Design the left side of the camera cage for a 100 g quadcopter. It joins two decks at the nose and meets obstacles before the rest of the frame does. Heights z are from the ground and y runs rearward from the craft's centre, in mm.

- The inner face stands 7.7 from the centreline. Propeller tips pass 14.3 from the centreline.
- Lower deck: top face at z = 5.5, underside at 3.0, front edge at y = −37.6. One M2 screw enters from below at y = −34.0, with a spare place at −20.8, and reaches 2.5 in.
- Upper deck: underside at z = 27.5, top face at 29.0, front edge at y = −27.8. One M2 screw enters from above at y = −24.2 and reaches 3.5 in.
- All screws lie 2.5 outboard of the inner face.
- The camera tilts about y = −34.2, z = 17.4, and its lens reaches 10.2 forward. A soft insert around that axis carries its screw.
- Flight load is under 1 N; crashes govern.
- 200 a year.

Only the screws need thickness, so the side is milled from 7075-T6 at three levels: a 1.5 mm web, a 3.3 mm rim along the front, and 5.0 mm bosses at the threads. The screws run through the middle of the bosses with 1.5 mm of metal on each side. The outer face is then 12.7 mm from the centreline, 1.6 mm inside the propeller tips in plan.

A window of about 20 by 21 mm takes the insert. The rim ahead of it is some 1.8 mm wide, and its depth makes it stiff against sideways knocks. Its outer edges are bevelled 1.0 mm.

A chin hangs in front of the lower deck and a brow rises in front of the upper one, each with 0.2 mm of play. In a hard frontal hit they back up the M2 screws. Full thread is 3.1 mm deep below and 4.1 mm above, more than the screws reach.

A round cutter cannot leave a sharp inner corner: even a 2 mm one leaves a radius of 1.0 mm. So there is a 1.1 mm radius, like that of the window's tightest corners, where the rear post meets the top boss, where the rim meets the bosses, and where the rim's back edge turns just above the window (y = −36.5, z = 26.9). Where the rim's outer bevel runs into a boss, the rounding that the bevelling cutter leaves is allowed. The corners at the chin and the brow must stay sharp for the decks to seat, so they are cut with the mill in line with the screws.

CAD program (build123d, mm):

```python
"""Cage left. Here x is the brief's y, y is its height z, and z runs outboard from the inner face."""

import functools
import math
from build123d import *

SOLE = 3.0  # height of the lower deck's underside
BOTTOM_T = 2.5
CLEAR_HEIGHT = 22.0
DECK = SOLE + BOTTOM_T
ROOF = DECK + CLEAR_HEIGHT
M2 = 2.0
M2_PITCH = 0.4
M2_CORE = 1.6
CAGE_SCREW_X = 10.2
CAGE_LOW_Y = -34.0
CAGE_SPARE_Y = -20.8
CAGE_TOP_Y = -24.2
CAGE_X, WEB_T, RIM_T, CAGE_T, CAGE_BEVEL = 7.7, 1.5, 3.3, 5.0, 1.0
CHIN_Y, CHIN_Z, BROW_Y, BROW_Z = -37.8, 2.6, -28.0, 29.6
RIM_EDGE = [(BROW_Y, BROW_Z, 0), (-35.0, 29.2, 22), (-40.6, 26.4, 1.5), (-40.8, 23.7, 3), (-45.2, 17.9, 2.5), (-47.6, 17.4, 2), (-49.8, 14.2, 8), (-49.8, CHIN_Z, 8.6), (CHIN_Y, CHIN_Z, 0)]
FRONT_BOSS = [(-36.2, 10.3), (-40.9, CHIN_Z), (CHIN_Y, CHIN_Z), (CHIN_Y, DECK), (-31.6, DECK), (-30.9, 8.4), (-31.9, 10.3)]
REAR_BOSS = [(-22.9, 11.8), (-25.2, DECK), (-17.4, DECK), (-18.4, 9.9)]
TOP_BOSS = [(-31.9, 27.7), (-26.0, 21.2), (-22.2, 22.7), (-21.2, ROOF), (BROW_Y, ROOF), (BROW_Y, BROW_Z), (-29.8, 29.5)]
# The rim and the rear post run into the bosses with a radius of 1.1, which a 2 mm cutter can leave
RIM_FOOT = [a + 0.234 * (b - a) for a, b in zip(FRONT_BOSS[1], FRONT_BOSS[0])]  # where the rim's back edge meets the front boss
RIM_BACK = [(CHIN_Y, DECK, 0), (*FRONT_BOSS[0], 0), (*RIM_FOOT, 1.1), (-42.4, 4.4, 5), (-46.0, 7.0, 0), (-42.0, 12.0, 0), (-36.5, 24.0, 0), (-36.5, 26.9, 1.1),
            (*TOP_BOSS[0], 1.1), (*TOP_BOSS[1], 0), (BROW_Y, ROOF, 0)]
CAGE_BACK = [(CHIN_Y, DECK, 0), *[(*p, 0) for p in (*REAR_BOSS[2:], REAR_BOSS[0])], (-26.2, 13.2, 1.1), (*TOP_BOSS[1], 1.1), *[(*p, 0) for p in TOP_BOSS[2:5]]]
CAGE_WINDOW = [(-35.4, 27.1, 1.1), (-38.9, 25.3, 1.1), (-39.0, 23.1, 3), (-44.2, 16.2, 3), (-46.6, 15.8, 1.1), (-48.0, 13.6, 4), (-48.0, 8.4, 5.5), (-43.6, 4.9, 2.5),
               (-36.7, 10.7, 5), (-28.5, 11.8, 4), (-27.6, 21.6, 6)]
LOW_TAP, TOP_TAP = 3.1, 4.1  # depth of full thread
UP = (Align.CENTER, Align.CENTER, Align.MIN)


def chain(corners, closed=True):
    """Lines from corner to corner, with each corner rounded to its radius."""
    points, ends = [Vector(*c[:2]) for c in corners], []
    for k, (p, c) in enumerate(zip(points, corners)):
        if len(c) < 3 or not c[2]:
            ends.append((p, None, p))
            continue
        a, b = (points[k - 1] - p).normalized(), (points[(k + 1) % len(points)] - p).normalized()
        half = math.radians(a.get_angle(b)) / 2
        ends.append((p + a * (c[2] / math.tan(half)), p + (a + b).normalized() * (c[2] / math.sin(half) - c[2]), p + b * (c[2] / math.tan(half))))
    edges = []
    for k, (first, middle, last) in enumerate(ends):
        if middle is not None:
            edges.append(Edge.make_three_point_arc(first, middle, last))
        if closed or k + 1 < len(ends):
            following = (k + 1) % len(ends)
            assert (ends[following][0] - last).dot(points[following] - points[k]) > 0, f"no room for the radii at {corners[k]}"
            edges.append(Edge.make_line(last, ends[following][0]))
    return Wire(edges)


def region(corners):
    """The face inside a list of corners, looking up."""
    area = sum(a[0] * b[1] - b[0] * a[1] for a, b in zip(corners, [*corners[1:], corners[0]]))
    return Face(chain(corners if area > 0 else corners[::-1]))


BOSS_BEVELS = [(FRONT_BOSS, (6, 0, 1)), (REAR_BOSS, (2, 3, 0, 1)), (TOP_BOSS, (6, 0, 1, 2))]  # the corners along which each boss is bevelled
CAGE_TAPS = [(CAGE_LOW_Y, DECK, 1, LOW_TAP), (CAGE_SPARE_Y, DECK, 1, LOW_TAP), (CAGE_TOP_Y, ROOF, -1, TOP_TAP)]  # y, mouth, way, depth
TAP_RUNOUT = 1.5 * M2_PITCH


def edges_along(part, wire, z):
    return [e for e in part.edges() if all(abs((e @ t).Z - z) < 1e-4 and wire.distance_to((e @ t) - Vector(0, 0, z)) < 1e-4 for t in (0, 0.5, 1))]


@functools.cache
def make_cage_left():
    with BuildPart() as rim:
        extrude(region(RIM_EDGE + RIM_BACK), RIM_T)
        chamfer(edges_along(rim.part, chain(RIM_EDGE, closed=False), RIM_T), CAGE_BEVEL)
    bosses = []
    for corners, bevelled in BOSS_BEVELS:
        with BuildPart() as boss:
            extrude(Pos(0, 0, WEB_T) * region(corners), CAGE_T - WEB_T)
            chamfer(edges_along(boss.part, chain([corners[k] for k in bevelled], closed=False), CAGE_T), CAGE_BEVEL)
        bosses.append(boss.part)
    with BuildPart() as web:
        extrude(region(RIM_EDGE + CAGE_BACK), WEB_T)
        chamfer(edges_along(web.part, chain(RIM_EDGE, closed=False), 0), CAGE_BEVEL)
    with BuildPart() as cage:
        add(rim.part)
        split(bisect_by=Plane.XY.offset(WEB_T))
        add([web.part, *bosses])
        extrude(region(CAGE_WINDOW), CAGE_T, mode=Mode.SUBTRACT)
        for y, mouth, way, depth in CAGE_TAPS:
            with Locations(Plane((y, mouth, CAGE_SCREW_X - CAGE_X), z_dir=(0, way, 0))):
                Cylinder(M2 / 2, depth, align=UP, mode=Mode.SUBTRACT)
                Cylinder(M2_CORE / 2, depth + TAP_RUNOUT, align=UP, mode=Mode.SUBTRACT)
    return cage.part


result = make_cage_left()
```
